This part closes a drone's arm from below and carries the rotor's lower bearing. Datum: rotor axis, x outboard, z up from the arm's underside.

- Upper shell: meets at z 3.8. Pod radius 9.6 mm at x 0 and 8.9 mm at x 3.1, with 1 mm walls; arm 11.2 mm wide. Its root channel, 7.8 mm wide, must be closed to x -62.
- Inboard of x -60 the aircraft's body comes up to z 3.7.
- Screws: 1.4 × 5 mm, upward at (-10.6, ±6.5) and (-40, 0).
- Bush: 4 mm diameter, 3 mm long, with a 5 × 0.5 mm flange whose top is at z 4.2. The shaft's end sinks to z 1.2.
- Motor: 8.5 × 20 mm, axis z 6.2, front at x -10.3, warm. A rubber pad 1 mm thick under it needs 15 % squeeze.
- Guard: two hooks, 2 mm wide, enter 0.5 mm at ±122°, and pull down on faces at z 2.0 that rise 30° inward.
- 200,000 a year.

Both rotor bearings must line up although they sit in different mouldings. Three lugs therefore press into the pod's inner wall and locate this cover before its screws are tightened. It is moulded in ABS, with walls of 1.1 mm.

The bush presses into a 6 mm tube with six crush flats. The floor stays closed at z 1.1, just under the shaft's lowest point. That same floor leaves 0.85 mm beneath the motor, which is the 15 % squeeze on the pad. Two ribs cradle the can, and four slots admit cooling air.

Each screw sits in a counterbore and bears on 1 mm of plastic, inside a 4.9 mm boss that keeps a wall round its head. The underside ramps up from x -43 to clear the body, and a thin tongue runs on inside the root channel to x -62. Two notches, 2.4 mm wide, have the 30° faces on which the guard's hooks hold.

CAD program (FreeCAD, mm):

```python
"""Rear arm cover."""

import math
import FreeCAD as App
import Part
from FreeCAD import Vector

WALL = 1.0
RIB = 1.1
DRAFT = 1.0
RIB_DRAFT = 0.6
PLAY = 0.1  # a side, between mouldings
PRESS, LIGHT_PRESS, CRUSH, CRUSH_RELIEF = 0.04, 0.02, 0.09, 0.06  # on the diameter: in saddles, on the lugs, on crush flats and between them
SMALL_HOLE = 1.6
SMALL_HEAD = 2.9
ARM_W = 11.2
ARM_SPLIT = 3.8
ARM_TOP = 12.7
FLARE = ((-12.5, 20), (-4, 8.2))  # corner x and radius; end inside the pod
KEEL_X, KEEL_END, TAIL_END = -43, -50.3, -62
POD_R = 9.6
SKIRT_X = 3.1
SKIRT_R = 8.9
ARM_VENTS, ARM_VENT_Y, ARM_VENT_W = ((-14.9, -11.4), (-20.4, -16.2), (-26.3, -21.9)), 2.1, 1.5
ARM_SCREWS = ((-10.6, 6.5), (-10.6, -6.5), (-40, 0))
LUG_AT, LUG_H = 95, 1.6  # on the cover
COVER_BOSS_D = 4.9
COVER_WALL = 1.1
ROOT_WALL = 1.7
MOTOR_D = 8.5
MOTOR_L = 20
MOTOR_X, MOTOR_Z = -10.3, 6.2
SADDLES = (-15.55, -28)
BUSH_D = 4
BUSH_FLANGE = 0.5
BUSH_SEAT_D = 6
LOWER_BUSH_Z = 4.2
HOOK_AT = 122
HOOK_W = 2
HOOK_Z = 2
HOOK_RETURN = 30


def tan(degrees):
    return math.tan(math.radians(degrees))


def polar(r, degrees):
    return r * math.cos(math.radians(degrees)), r * math.sin(math.radians(degrees))


def neighbours(points, k, z=0):
    """Corner k, the one before it and the one after it."""
    return [Vector(points[i % len(points)][0], points[i % len(points)][1], z) for i in (k, k - 1, k + 1)]


def outline(points, z):
    """A wire through corners (x, y) or (x, y, radius)."""
    runs = []
    for k, p in enumerate(points):
        here, back, on = neighbours(points, k, z)
        if len(p) < 3:
            runs.append([here])
            continue
        a, b = (back - here).normalize(), (on - here).normalize()
        half = math.acos(a.dot(b)) / 2
        reach = p[2] / math.tan(half)
        runs.append([here + a * reach, here + (a + b).normalize() * (p[2] / math.sin(half) - p[2]), here + b * reach])
    edges = []
    for run, following in zip(runs, runs[1:] + runs[:1]):
        if len(run) == 3:
            edges.append(Part.Arc(*run).toShape())
        edges.append(Part.LineSegment(run[-1], following[0]).toShape())
    return Part.Wire(edges)


def inset(points, d):
    """Counterclockwise corners moved inwards by d, with their arcs kept concentric."""
    moved = []
    for k, p in enumerate(points):
        here, back, on = neighbours(points, k)
        a, b = (here - back).normalize(), (on - here).normalize()
        step = d / (1 + a.dot(b))
        corner = (here.x - (a.y + b.y) * step, here.y + (a.x + b.x) * step)
        if len(p) == 3:
            corner += (p[2] - d if a.cross(b).z > 0 else p[2] + d,)
        moved.append(corner)
    return moved


def prism(points, z0, z1, draft=DRAFT):
    """The outline at z0, extruded to z1 and narrowing on its way."""
    return Part.makeLoft([outline(points, z0), outline(inset(points, abs(z1 - z0) * tan(draft)), z1)], True, True)


def across(points, width):
    """A profile in x and z, extruded to that width about y = 0."""
    corners = [Vector(x, -width / 2, z) for x, z in points]
    return Part.Face(Part.makePolygon(corners + corners[:1])).extrude(Vector(0, width, 0))


def cone(x, y, z0, z1, d0, d1):
    return Part.makeCone(d0 / 2, d1 / 2, abs(z1 - z0), Vector(x, y, z0), Vector(0, 0, math.copysign(1, z1 - z0)))


def plug(x, y, z0, z1, d, draft=DRAFT):
    """A disc at z0, extruded to z1 and narrowing on its way."""
    return cone(x, y, z0, z1, d, d - 2 * abs(z1 - z0) * tan(draft))


def boss(x, y, root, tip, d):
    """A drafted post or core pin, d across at its tip."""
    return cone(x, y, root, tip, d + 2 * abs(tip - root) * tan(RIB_DRAFT), d)


def rib(x0, x1, y0, y1, root, tip):
    """A drafted rib, of that size at its tip."""
    return prism([(x0, y0), (x1, y0), (x1, y1), (x0, y1)], tip, root, -RIB_DRAFT)


def crush_seat(mouth, floor, d, flats=6):
    """A press seat on the z axis: only its flats grip, and they crush into the relief between them instead of stretching the hub."""
    corners = [Vector(*polar((d - CRUSH) / 2 / math.cos(math.pi / flats), 360 * (k + 0.5) / flats), floor) for k in range(flats)]
    polygon = Part.Face(Part.makePolygon(corners + corners[:1])).extrude(Vector(0, 0, mouth - floor))
    grip = polygon.common(Part.makeCylinder((d + CRUSH_RELIEF) / 2, mouth - floor, Vector(0, 0, floor)))
    return cone(0, 0, mouth, mouth - 0.3, d + 0.4, d - CRUSH - 0.02).fuse(grip)


def screw_seat(x, y, mouth, face, hole, head):
    """Counterbore and clearance hole for a screw that comes from below and bears one wall under that face."""
    return boss(x, y, mouth, face - WALL, head).fuse(Part.makeCylinder(hole / 2, WALL + 0.5, Vector(x, y, face - WALL)))


def eased(solid, radius):
    """The solid with the edges of its bottom rounded."""
    return solid.makeFillet(radius, [e for e in solid.Edges if e.CenterOfMass.z < 0.01])


MOTOR_BACK = MOTOR_X - MOTOR_L


def arm_plan(wall=0):
    half = ARM_W / 2 - wall
    (flare_x, flare_r), (end_x, end_y) = FLARE
    return [(end_x, end_y - wall), (flare_x, half, flare_r), (TAIL_END, half),
            (TAIL_END, -half), (flare_x, -half, flare_r), (end_x, wall - end_y)]


def motor_bed():
    return Part.makeCylinder((MOTOR_D - PRESS) / 2, MOTOR_L + 0.2, Vector(MOTOR_BACK - 0.1, 0, MOTOR_Z), Vector(1, 0, 0))


def keel_ramp(wall=0):
    """What lies under the cover's ramp and inboard of it."""
    return across([(KEEL_X + 1, wall - ARM_SPLIT / (KEEL_X - KEEL_END)), (KEEL_END, ARM_SPLIT + wall), (-90, ARM_SPLIT + wall), (-90, -2), (KEEL_X + 1, -2)], 40)


def turned(solid, angle):
    """A solid on the x axis, turned both ways about the z axis."""
    return [solid.rotated(Vector(0, 0, 0), Vector(0, 0, 1), turn) for turn in (angle, -angle)]


def hook_face(r):
    """The height at that radius of the sloping face on which a hook holds."""
    return HOOK_Z + (POD_R - r) * tan(HOOK_RETURN)


def hook_notch():
    side = [(r, hook_face(r)) for r in (POD_R - 1.6, POD_R + 0.5)] + [(POD_R + 0.5, ARM_SPLIT + 1), (POD_R - 1.6, ARM_SPLIT + 1)]
    return across(side, HOOK_W + 4 * PLAY)


def vent(x0, x1, y):
    """A vent with rounded corners, as two overlapping halves that widen downwards."""
    y0, y1, r = y - ARM_VENT_W / 2, y + ARM_VENT_W / 2, 0.5
    halves = ([(x0, y0, r), (x1 - 1, y0), (x1 - 1, y1), (x0, y1, r)],
              [(x0 + 1, y0), (x1, y0, r), (x1, y1, r), (x0 + 1, y1)])
    first, second = [prism(half, COVER_WALL + 0.2, -1, -3) for half in halves]
    return first.fuse(second).removeSplitter()


seat, inside = LOWER_BUSH_Z - BUSH_FLANGE, ARM_W / 2 - WALL - 0.07
pods = ((0, POD_R), (SKIRT_X, SKIRT_R))

cover = eased(prism(arm_plan(), ARM_SPLIT, 0), 0.8).cut(keel_ramp())
cover = cover.multiFuse([eased(plug(x, 0, ARM_SPLIT, 0, 2 * r), 0.6) for x, r in pods]).removeSplitter()
cover = cover.cut(prism(arm_plan(COVER_WALL), ARM_SPLIT, COVER_WALL).cut(keel_ramp(1.1 * COVER_WALL)))
for x, r in pods:
    cover = cover.cut(plug(x, 0, ARM_SPLIT, COVER_WALL, 2 * (r - COVER_WALL)))
cover = cover.removeSplitter()
for notch in turned(hook_notch(), HOOK_AT):
    cover = cover.cut(notch)

# The tail closes the root's channel, and three lugs press into the pod, so that both bushes line up
land = KEEL_END + RIB * (KEEL_X - KEEL_END) / ARM_SPLIT
cover = cover.cut(Part.makeBox(land - KEEL_END + 1, 2 * ARM_W, ARM_TOP, Vector(KEEL_END - 1, -ARM_W, 0)))
tail = [(TAIL_END, 0), (land, 0), (land + 0.1, -0.5), (land + 3, -1.6), (land + 0.6, COVER_WALL), (TAIL_END, COVER_WALL)]
tail = across(tail, ARM_W - 2 * (ROOT_WALL + PLAY)).translated(Vector(0, 0, ARM_SPLIT))
cover = cover.fuse(tail).removeSplitter()
grip, top = POD_R - WALL + LIGHT_PRESS / 2, ARM_SPLIT + LUG_H
lug = [(POD_R - 2.3, WALL / 2), (POD_R - 0.7, WALL / 2), (POD_R - 0.7, ARM_SPLIT), (grip, ARM_SPLIT), (grip, top - 0.4), (grip - 0.3, top), (POD_R - 2.2, top)]
lug = across(lug, RIB)
cover = cover.multiFuse([lug.translated(Vector(SKIRT_X + SKIRT_R - POD_R, 0, 0))] + turned(lug, LUG_AT)).removeSplitter()
cover = cover.fuse(boss(0, 0, WALL / 2, seat, BUSH_SEAT_D)).removeSplitter()
cover = cover.cut(crush_seat(seat, COVER_WALL, BUSH_D))
cover = cover.multiFuse([rib(x - RIB / 2, x + RIB / 2, -inside - WALL / 2, inside + WALL / 2, WALL / 2, ARM_SPLIT - 0.4) for x in SADDLES]).removeSplitter()
cover = cover.multiFuse([plug(x, y, ARM_SPLIT, 0, COVER_BOSS_D, RIB_DRAFT) if y else boss(x, y, WALL / 2, ARM_SPLIT, COVER_BOSS_D) for x, y in ARM_SCREWS]).removeSplitter()
cover = cover.cut(motor_bed())
for x, y in ARM_SCREWS:
    cover = cover.cut(screw_seat(x, y, -1, ARM_SPLIT, SMALL_HOLE, SMALL_HEAD))
for x0, x1 in ARM_VENTS[1:]:
    for s in (1, -1):
        cover = cover.cut(vent(x0, x1, s * ARM_VENT_Y))

result = cover.removeSplitter()
Part.show(result)
```
